A small brushless motor has to swing two magnets under a reactor so that a stir bar above follows them. This part joins magnets and motor.

- Motor: turning top face 28 mm across, with a shaft stub 3.98 mm across and 3 mm high at its centre, and two M3 threads, 4 mm deep, 8 mm either side of the axis.
- Magnets: two neodymium discs, 10 mm across and 4 mm thick, opposite each other, one north up and one south up. Their upper faces should be as high as possible.
- Room: a fixed lid 8.6 mm above the motor's face, and a fixed wall of 35 mm bore around. Keep at least 1.5 mm from both.
- Speed up to about 1,200 rpm; braking torque about 1.3 mN m.
- It must run true to the shaft, since the stir bar has little room.
- 20 a year.

Running true comes first, so the seat, the rim and the 4 mm pilot bore are turned in one chucking, and the bore locates on the 3.98 mm stub. The magnet pockets and screw holes are then milled.

The material must not be magnetic: steel walls round the pockets would lead part of the field round the magnets' sides. Aluminium 6061 is light and cuts well, and because it turns with the magnets they induce no drag in it.

The disc is 31 mm across and 7 mm thick, which leaves 2 mm to the wall and 1.6 mm to the lid. The pockets are 10.3 mm wide for glue and 4 mm deep, so the magnets lie flush with the top. At 8.5 mm from the axis they keep 1.35 mm of wall to the bore and 1.85 mm to the rim; each pulls outward with only 0.3 N at full speed. Two counterbored holes sink the M3 heads below the face, over a 3 mm floor.

The part in build123d (millimetres):

```python
"""Magnet carrier."""

from build123d import *

LOW = (Align.CENTER, Align.CENTER, Align.MIN)
HIGH = (Align.CENTER, Align.CENTER, Align.MAX)
M3, M4 = 3, 4
CLEAR = {M3: 3.4, M4: 4.5}
LEAD_IN = 0.3
CARRIER_D, CARRIER_T, CARRIER_PILOT, CARRIER_EDGE = 31, 7, 4, 0.4
MAGNET_D, MAGNET_T, MAGNET_PLAY, MAGNET_R = 10, 4, 0.3, 8.5
COUNTERBORE_D = 6.5
MAGNETS = [(MAGNET_R, 0), (-MAGNET_R, 0)]
CARRIER_HOLES = [(0, 8), (0, -8)]

with BuildPart() as carrier:
    Cylinder(CARRIER_D / 2, CARRIER_T, align=LOW)
    Hole(CARRIER_PILOT / 2)
    chamfer(carrier.edges().filter_by(GeomType.CIRCLE), CARRIER_EDGE)
    with Locations((0, 0, CARRIER_T)):
        with Locations(*MAGNETS):
            Hole((MAGNET_D + MAGNET_PLAY) / 2, MAGNET_T)
            Cone((MAGNET_D + MAGNET_PLAY) / 2, (MAGNET_D + MAGNET_PLAY) / 2 + LEAD_IN, LEAD_IN, align=HIGH, mode=Mode.SUBTRACT)
        with Locations(*CARRIER_HOLES):
            CounterBoreHole(CLEAR[M3] / 2, COUNTERBORE_D / 2, MAGNET_T)

result = carrier.part
```
